- Function: carries load sideways under a mower's deck, from two lengthwise rails to the wheel brackets.
- Datum: the deck's underside and centreline. The deck is 3 mm steel.
- Rails stand on the deck 245 mm each side of the centreline; wheel brackets, 72 mm wide, are centred 500 mm each side.
- Load: 1,600 N down at each rail, shocks included, held up at the brackets.
- Room: side plates 1,152 mm apart; the cutter turns below this part, the top of its bar 77 mm under the datum. The ends of its blade bolts reach up to 44 mm under the datum, and their nuts pass 7 mm beside the rear one of the two parts. Along the mower, the nearest bolt head begins 38 mm from this part's middle.
- Wet grass and stones from below.
- Two per mower, 1,600 a year.

The load acts 255 mm inside its support, so each half sees 1,600 × 0.255 = 408 Nm. The deck's 3 mm plate cannot carry that alone.

A channel welded with its open side against the deck makes a closed box with the plate. At 50 mm wide, 35 mm deep and 3 mm thick, and counting only the 50 mm of deck above it, the section modulus is about 5,700 mm³. The stress is then 71 MPa, well within mild steel. The 35 mm depth also leaves 42 mm over the cutter's bar, and 9 mm over the ends of its blade bolts, which pass beside this part and not under it.

It is 1,130 mm long. That runs past the outer edge of both brackets, and leaves 11 mm at each end so that it drops between the side plates without fitting.

The blank is a plain laser-cut rectangle with two bends. Its flat web faces down, so grass finds no pocket to pack into from below. It is powder coated after welding.

The part in OpenSCAD (millimetres):

```openscad
// Cross brace.

$fn = 96;

PANEL = 3;
CROSS_BRACE = [1130, 50, 35];

length = CROSS_BRACE[0];
width = CROSS_BRACE[1];
depth = CROSS_BRACE[2];

eps = 0.01;

// Section standing on y = 0, with its two bottom corners rounded.
module trough(width, depth, r) {
    hull() {
        for (side = [-1, 1])
            translate([side * (width / 2 - r), r])
                circle(r = r);
        translate([-width / 2, r])
            square([width, depth - r]);
    }
}

module channel() {
    translate([0, -depth])
        trough(width, depth, 2 * PANEL);
}

module inside() {
    translate([0, PANEL - depth])
        trough(width - 2 * PANEL, depth - PANEL + eps, PANEL);
}

rotate([90, 0, 90])
    linear_extrude(height = length, center = true)
        difference() {
            channel();
            inside();
        }
```
